This fitting joins a drone's leg strut to the skid that it stands on. Datum: the point where their axes cross, at right angles.

- Skid: a 12 mm tube that runs through, with its middle at the datum.
- Strut: a tube of 18 mm outside and 15 mm inside, whose end is 14 mm from the datum.
- Both tubes are phenolic laminate, which doesn't like point loads.
- In landing position the strut leans 33° off vertical.
- Worst load: 88 N upward at one end of the skid, 165 mm from the datum, in a hard landing.
- The joint must not let the strut turn or pull off if its main fixing fails.
- Outdoors, on grass and grit. Mass counts, as the leg is lifted in flight.
- Yearly need: 200.

Glue spreads load best in laminate tubes, so both joints are long bonded sleeves. The skid passes through a 12.1 mm bore, 44 mm long. The strut slides over a 14.8 mm stub that reaches 36 mm into it, and an M3 thread across the stub, 26 mm from the datum, takes a screw that holds if the bond lets go.

A skid hit on its end bends the stub with about 12 N m. At the cross thread, its weakest section, that makes about 59 MPa, far below the yield of 6061-T6. So the stub's last 18 mm can be drilled out to 11 mm, which saves 4.6 g.

It is milled from solid. The middle is a plain 18 mm block as wide as the strut, which a cutter reaches easily, and the skid's sleeve is 17 mm across, with a wall of 2.45 mm.

CAD program (build123d, mm):

```python
"""Tee. The skid runs along y and the stub along +z."""

from build123d import *

GLUE_PLAY = 0.1
STRUT_D = 18
SKID_D = 12
STUB_D = 14.8
STUB_CHAMFER = 0.5
TEE_L, TEE_D, TEE_CHAMFER, TEE_NECK, TEE_PIN = 44, 17, 1.2, 14, 26
TEE_STUB, TEE_HOLLOW = 36, (11, 18)
UP, DOWN = (Align.CENTER, Align.CENTER, Align.MIN), (Align.CENTER, Align.CENTER, Align.MAX)


def facing(origin, normal, x_dir=None):
    return Plane(origin, x_dir=x_dir, z_dir=normal)


def holes(face, spots, d, depth):
    """Holes into the part being built, from a plane whose normal points out of it."""
    with Locations(*[face.location * Pos(*spot) for spot in spots]):
        Cylinder(d / 2, depth, align=DOWN, mode=Mode.SUBTRACT)


def level(z):
    return Plane.XY.offset(z)


CENTRE = [(0, 0)]

r, top = STRUT_D / 2, TEE_NECK + TEE_STUB
with BuildPart() as tee:
    Cylinder(TEE_D / 2, TEE_L, rotation=(90, 0, 0))
    chamfer(tee.edges().filter_by(GeomType.CIRCLE), TEE_CHAMFER)
    with BuildSketch(Plane.XZ):
        Circle(r)
        Rectangle(STRUT_D, r, align=(Align.CENTER, Align.MIN))
    extrude(amount=r, both=True)
    with Locations((0, 0, r)):
        Cylinder(r, TEE_NECK - r, align=UP)
    Cylinder(STUB_D / 2, top, align=UP)
    chamfer(tee.edges().sort_by(Axis.Z)[-1], STUB_CHAMFER)
    holes(facing((0, TEE_L / 2, 0), (0, 1, 0)), CENTRE, SKID_D + GLUE_PLAY, TEE_L)
    holes(level(top), CENTRE, *TEE_HOLLOW)
    holes(facing((0, r, TEE_PIN), (0, 1, 0)), CENTRE, 3, STRUT_D)

result = tee.part
```
